Two of these a year form the sides of one underwater vehicle and carry its thrusters. Millimetres: x along the hull from the middle, z up from the tube's axis, depth from the centre plane.

- Vertical thrusters bear at depth 99, x ±65, z 33: four M3 on a 19 square, threads 6 deep, screwed from inside. Each gives up to 51 N either way, 50 further out.
- Corner brackets at depth 99, x ±116: M4 at z 20 and -24, under a foot 46 long in x. Each holds a level thruster on a strut at 45 degrees: 51 N either way, square to the strut, 91 from the foot's middle.
- Guard: M4 from inside, x ±22, z 24 and 44.
- Cradle under z -74: M4 at x ±18 and ±134.
- Roof above z 58; its legs reach depth 86.8. M4 through, x ±144, z 50.
- End pieces at x ±149.5: M5 at z -65, M4 at z ±28.
- Motor cables cross near z -57, lamp cables at x ±124, z 39; 18 mm fittings must pass.
- A lamp cable runs inside along z 39, out to depth 85.8.

I make one shape that serves either side, so every hole pattern is symmetrical about the middle and both ends have the same holes for inserts. It is a 299 x 132 x 12 mm plate, printed in ASA standing on its sill so that both faces come out alike.

Twelve millimetres leaves 3.5 mm of plastic each side of an M4 insert's 5 mm hole in the edge. A thruster's 51 N at 50 mm is 2.55 N m, or about 67 N on each of two screws 19 mm apart, which the 7 mm under their heads carries easily. A corner's 51 N at 91 mm is 4.6 N m; over the 23 mm from its screws to the foot's edge, and with 36 N of straight pull, that is about 120 N on each M4 insert, which ASA holds several times over. The heads sink into wells, since the lamp cable passes barely 1 mm off the inner face.

Five windows, 20 mm high, let the motor cables through with their 18 mm fittings on, and two slots do the same for the lamps. Three pockets, 9 mm deep, leave a 3 mm skin and save about 80 g.

The model, in CadQuery:

```python
"""Side frame. Carries two vertical thrusters, their guard and two corner brackets; x runs along the hull, and depth toward -y."""

import cadquery as cq

SIDES = (1, -1)
GLAND_WAY = 20  # every hole on a cable's way passes its penetrator's 18 mm head
FRAME_X, FRAME_T, FRAME_L = 87, 12, 299
FRAME_TOP, FRAME_BOTTOM = 58, -74
HALF_W = FRAME_X + FRAME_T
FRAME_MID = FRAME_X + FRAME_T / 2
CRADLE_SCREWS = (18, 134)
WALL = 3
ROOF_SCREW_Y, ROOF_SCREW_Z = 144, 50  # from the middle of the hull
CHIN_BOLT_Z = -65
CHIN_SCREW_Z = 28
PAD_PITCH = 19
LIFT_Y, LIFT_Z = 65, 33
VECTOR_Z = -2
STRUT_Y = 116
STRUT_SCREW_Z = 22
PAD_GRIP = 7
GUARD_SCREW_Y, GUARD_SCREW_ZS = 22, (24, 44)
CABLE_WINDOWS, WINDOW_Z, WINDOW_H = ((0, 22), (58, 56), (109, 34)), -57, 20
LAMP_SLOT_Y, LAMP_SLOT_Z = 124, 39
POCKET, POCKET_PITCH, POCKET_Z = (56, 48), 64, -15
CLEAR = {3: 3.4, 4: 4.5}
HEAD_ROOM = {3: 6.4, 4: 8}
INSERT_L = {4: 6, 5: 8}


def insert_holes(body, face, points, m):
    return body.copyWorkplane(face).pushPoints(points).hole(m + 1, INSERT_L[m] + 2)


LIFT_SEATS = [
    (e * LIFT_Y + a * PAD_PITCH / 2, LIFT_Z + b * PAD_PITCH / 2)
    for e in SIDES for a in SIDES for b in SIDES
]
GUARD_SEATS = [(s * GUARD_SCREW_Y, z) for s in SIDES for z in GUARD_SCREW_ZS]
CORNER_SEATS = [(e * STRUT_Y, VECTOR_Z + s * STRUT_SCREW_Z) for e in SIDES for s in SIDES]
ROOF_SEATS = [(e * ROOF_SCREW_Y, ROOF_SCREW_Z) for e in SIDES]
SILL_SEATS = [(e * y, 0) for e in SIDES for y in CRADLE_SCREWS]

# each face looks out of the frame
inner = cq.Workplane(cq.Plane(origin=(0, -FRAME_X, 0), xDir=(-1, 0, 0), normal=(0, 1, 0)))
outer = cq.Workplane("XZ", origin=(0, -HALF_W, 0))
sill = cq.Workplane(cq.Plane(origin=(0, -FRAME_MID, FRAME_BOTTOM), xDir=(1, 0, 0), normal=(0, 0, -1)))

frame = cq.Workplane("XY").box(FRAME_L, FRAME_T, FRAME_TOP - FRAME_BOTTOM).translate(
    (0, -FRAME_MID, (FRAME_TOP + FRAME_BOTTOM) / 2)
)

# ways for the cables
for x, length in CABLE_WINDOWS:
    windows = (
        inner.pushPoints(sorted({(x, WINDOW_Z), (-x, WINDOW_Z)}))
        .rect(length, WINDOW_H)
        .extrude(-FRAME_T)
        .edges("|Y")
        .fillet(6)
    )
    frame = frame.cut(windows)
lamp_slots = (
    inner.pushPoints([(LAMP_SLOT_Y, LAMP_SLOT_Z), (-LAMP_SLOT_Y, LAMP_SLOT_Z)])
    .slot2D(28, GLAND_WAY)
    .extrude(-FRAME_T)
)
frame = frame.cut(lamp_slots)

# pockets on the inner face
pockets = (
    inner.pushPoints([(i * POCKET_PITCH, POCKET_Z) for i in (-1, 0, 1)])
    .rect(*POCKET)
    .extrude(-(FRAME_T - WALL))
    .edges("|Y")
    .fillet(6)
)
frame = frame.cut(pockets)

frame = frame.copyWorkplane(inner).pushPoints(LIFT_SEATS).cboreHole(CLEAR[3], HEAD_ROOM[3], FRAME_T - PAD_GRIP)
frame = frame.copyWorkplane(inner).pushPoints(GUARD_SEATS).cboreHole(CLEAR[4], HEAD_ROOM[4], FRAME_T / 2)
frame = frame.copyWorkplane(inner).pushPoints(ROOF_SEATS).hole(CLEAR[4])
frame = insert_holes(frame, sill, SILL_SEATS, 4)
frame = insert_holes(frame, outer, CORNER_SEATS, 4)
for s in SIDES:  # either end can be the bow
    end = cq.Workplane(cq.Plane(origin=(s * FRAME_L / 2, -FRAME_MID, 0), xDir=(0, s, 0), normal=(s, 0, 0)))
    frame = insert_holes(frame, end, [(0, CHIN_BOLT_Z)], 5)
    frame = insert_holes(frame, end, [(0, e * CHIN_SCREW_Z) for e in SIDES], 4)

result = frame
```
